- Stops a toothed star on a robot joint's motor shaft when power fails. Datum: the solenoid's underside, pin lifted, on the pin's axis; z up.
- The pin drops 2.5 mm.
- Star: 1.5 mm thick, from z −9 to −7.5. Its tooth tips pass 3.1 mm from the pin's axis, its body no nearer than 7 mm.
- Below the star, a hardened bush with Ø5 bore, chamfered 0.4 mm at its mouth: top at −10.5 and 12 mm long, or at −9.5 and 8 mm long. The hole under it ends at −20 or lower.
- Above: a spring with Ø5.2 bore, 5 mm long when the pin is lifted, pushes the pin down from the solenoid. The plunger has an M2.5 thread from −1 upward, in an Ø4.2 opening.
- A tooth strikes with up to 4 kN.
- 6,000 a year.

The teeth must pass a lifted pin and hit a dropped one, so the pin has two diameters. The Ø4.96 shank stays beside the star and clears the tips by 0.6 mm. The Ø11 head waits 0.7 mm above the star; dropped, it overlaps each tip by 2.4 mm, and takes the blow on 1.2 of the star's 1.5 mm, as its top edge is chamfered 0.3 mm.

The middle of the blow lies up to 2.5 mm above the point where the bush holds the shank, just under its chamfer: 4,000 × 2.5 / 12 mm³ = 830 MPa in the shank. Plain steel would bend. 42CrMo4 tempered to 48 HRC yields at roughly 1,300 MPa and is still tough. A 0.5 mm fillet eases the corner under the head.

The shank is ground to slide in the bush, and keeps at least 6 mm in it when lifted. An Ø4 stem guides the spring and ends in an M2.5 thread for the plunger, with a relief so that the shoulder seats. All of it is round, so it is turned from bar.

The part in OpenSCAD (millimetres):

```openscad
/* Brake pin. */

$fn = 96;

SLIP = 0.04;
PIN_D = 5;
PIN_L = 9.7;
PIN_CHAMFER = 0.3;
PIN_FILLET = 0.5;
PIN_HEAD = 11;
PIN_HEAD_H = 1.8;
PIN_STEM = 4;
PIN_THREAD = 2.5;
PIN_BOTTOM = -16.5;
PIN_TOP = 3;

PIN_RELIEF = [1.8, -1, 0];  // diameter, from, to

// z = 0 is the solenoid's underside. It is hardened and tempered to 48 HRC;
// the top is threaded M2.5, and goes into the plunger with thread locker.
module brake_pin_profile() {
    r = (PIN_D - SLIP) / 2;
    head = PIN_HEAD / 2;
    stem = PIN_STEM / 2;
    thread = PIN_THREAD / 2;
    relief = PIN_RELIEF[0] / 2;
    c = PIN_CHAMFER;
    z_head = PIN_BOTTOM + PIN_L;
    z_stem = z_head + PIN_HEAD_H;

    polygon(concat(
        // pin
        [[0, PIN_BOTTOM], [r - c, PIN_BOTTOM], [r, PIN_BOTTOM + c]],
        // fillet under the head
        [for (a = [180 : -5 : 90])
            [r + PIN_FILLET * (1 + cos(a)), z_head - PIN_FILLET * (1 - sin(a))]],
        // head
        [[head - c, z_head], [head, z_head + c],
         [head, z_stem - c], [head - c, z_stem]],
        // stem
        [[stem, z_stem], [stem, PIN_RELIEF[1] - c], [stem - c, PIN_RELIEF[1]]],
        // thread and its relief
        [[relief, PIN_RELIEF[1]], [relief, PIN_RELIEF[2]],
         [thread, PIN_RELIEF[2]], [thread, PIN_TOP - c],
         [thread - c, PIN_TOP], [0, PIN_TOP]]
    ));
}

rotate_extrude() brake_pin_profile();
```
